An instrument measures the current from an external transformer through a small one on its own board. One conductor has to pass through that transformer and return to the board at both ends.

Datum: centre of the transformer's footprint on the component face; mm.

- Transformer body 10.2 long along its hole; hole 5 in diameter, axis 10 above the board.
- Its secondary pins stand 5.9 either side of the datum, square to the hole's axis. Keep 8 of creepage from them.
- Board 1.6 thick, wave-soldered; 4 free behind it.
- 5 A continuous, 50 A for one second; ambient 60 °C.
- The transformer has a closed core and can't be opened.
- 20,000 a year.

A staple of bare copper wire is the simplest single turn, and it solders with the rest of the board. At 1.4 mm diameter it has 1.54 mm² of section. A second at 50 A warms it by only about 5 K, and at 5 A it loses around 13 mW.

The legs stand 22 apart. From a leg to a secondary pin is √(11² + 5.9²) = 12.5 mm between centres, which leaves room for both solder pads and the 8 mm of creepage. The straight part runs through the hole's axis, 10 above the board.

The bends have a radius of 2.5, well above the wire's diameter, and start clear of the transformer's ends. Since the core is closed, one leg is bent first, the transformer is slipped on, and then the second leg is bent. The tails reach 3 below the component face, so 1.4 shows behind the board for the solder.

The part in build123d (millimetres):

```python
"""Primary turn. A staple through the current transformer; its second leg is bent once it is threaded."""

from build123d import *

CT_AXIS = 10
TURN_D, TURN_SPAN, TURN_R, TURN_TAIL = 1.4, 22, 2.5, 3  # its primary turn, 1.5 mm2


def deep(z):
    return Plane.XY.offset(z)


half = TURN_SPAN / 2
with BuildPart() as turn:
    with BuildLine(Plane.YZ):
        FilletPolyline((-half, -TURN_TAIL), (-half, CT_AXIS), (half, CT_AXIS), (half, -TURN_TAIL), radius=TURN_R)
    with BuildSketch(deep(-TURN_TAIL)), Locations((0, -half)):
        Circle(TURN_D / 2)
    sweep()

result = turn.part
```
